- Seals the steel connector plate on the back of a robot arm's base, to IP67.
- Datum: the plate's centre, x across, y up.
- Plate: 116 × 130 mm, corner radius 6 mm, flat.
- Opening in the casting behind it: x from −42 to 42, y from −57 to 53, corner radius 10 mm. Cables and the connector's back pass through it.
- Six M4 screws at x = ±50, y = 56, 0 and −56. On each sits a metal spacer, 9 mm outside and 2 mm thick, which sets the gap between plate and casting.
- The spacers must stay in place while the plate is offered up to the upright face.
- Coolant and washing outside, still air inside. 400 a year.

The spacers fix the gap at 2 mm, so the seal must be thicker and soft enough that six small screws close it. Closed-cell foam 3 mm thick is squeezed by a third and takes up no water. A flat frame like this is die cut from sheet.

The outline stays 0.3 mm inside the plate's edge, so that no foam shows. The opening is 1 mm larger all round than the casting's, which keeps the edge off the cables. That leaves 14.7 mm of foam at the sides and 6.7 mm at the bottom, the narrowest side.

The screw holes are 8.5 mm, so that the foam is stretched by half a millimetre round each spacer and holds it. Holes of 9 mm, the same as the spacers, would leave the foam no grip on them: they could drop out during assembly. Each hole keeps at least 3 mm of foam toward the opening. At the two middle screws the inner edge bulges by a quarter of a millimetre to keep it.

The part in build123d (millimetres):

```python
"""Connector gasket."""

import math
from collections import namedtuple
from build123d import *

GASKET = 3
LAND = 0.8
CLEARANCE = {3: 3.4, 4: 4.5, 5: 5.5, 6: 6.6, 8: 9, 10: 11}


def polar(radius, angle, x=0, y=0):
    return x + radius * math.cos(math.radians(angle)), y + radius * math.sin(math.radians(angle))


def rounded(x0, x1, y0, y1, r):
    """A rectangle's corner arcs. Outlines are lists of arcs (x, y, radius), anticlockwise, joined by tangents; a hollow arc has a negative radius."""
    return [(x1 - r, y0 + r, r), (x1 - r, y1 - r, r), (x0 + r, y1 - r, r), (x0 + r, y0 + r, r)]


def centred(width, height, r):
    return rounded(-width / 2, width / 2, -height / 2, height / 2, r)


PANEL_SHAPE = centred(116, 130, 6)
PANEL_WINDOW = rounded(-42, 42, -57, 53, 10)
PANEL_SCREWS = [(x, y) for x in (50, -50) for y in (56, 0, -56)]
Cover = namedtuple("Cover", "rim height lean edge screws size seat slope panel notches ends", defaults=(None, None, (), ()))


def outline(arcs, grow=0):
    """The wire round a list of arcs, grown all round."""
    turns = [math.atan2(b[1] - a[1], b[0] - a[0]) - math.acos((a[2] - b[2]) / math.dist(a[:2], b[:2])) for a, b in zip(arcs, arcs[1:] + arcs[:1])]
    bows = []
    for (x, y, r), first, last in zip(arcs, turns[-1:] + turns, turns):
        sweep = (last - first) % math.tau - math.tau * (r < 0)
        bows.append([polar(r + grow, math.degrees(first + sweep * part), x, y) for part in (0, 0.5, 1)])
    return Wire([edge for a, b in zip(bows, bows[1:] + bows[:1]) for edge in (Edge.make_three_point_arc(*a), Edge.make_line(a[2], b[0]))])


def area(arcs, grow=0):
    return Face(outline(arcs, grow))


def land_radius(cover):
    return CLEARANCE[cover.size] / 2 + LAND


SEAM_WASHER = (4.3, 9)  # the metal spacer on each screw: its bore and its outside
WASHER_GRIP = 0.5  # how much smaller the foam's hole is, so that it holds the spacer
cover = Cover(PANEL_SHAPE, 0, 0, 0, PANEL_SCREWS, 4, 0)
rim = None
opening = area(PANEL_WINDOW, 1)
web = 5

bore = land_radius(cover) + 0.1 if cover.height else (SEAM_WASHER[1] - WASHER_GRIP) / 2
eye = bore + GASKET
with BuildSketch() as hole:
    add(opening or area(cover.rim, -web))
    with Locations(*cover.screws):
        Circle(eye, mode=Mode.SUBTRACT)
    nooks = [v for v in hole.vertices() if any(math.dist((v.X, v.Y), screw) < eye + 0.01 for screw in cover.screws)]
    if nooks:
        fillet(nooks, 0.5)
with BuildPart() as piece:
    with BuildSketch():
        add(rim or area(cover.rim, -0.3))
        add(hole.sketch, mode=Mode.SUBTRACT)
        with Locations(*cover.screws):
            Circle(bore, mode=Mode.SUBTRACT)
    extrude(amount=GASKET)

result = piece.part
```
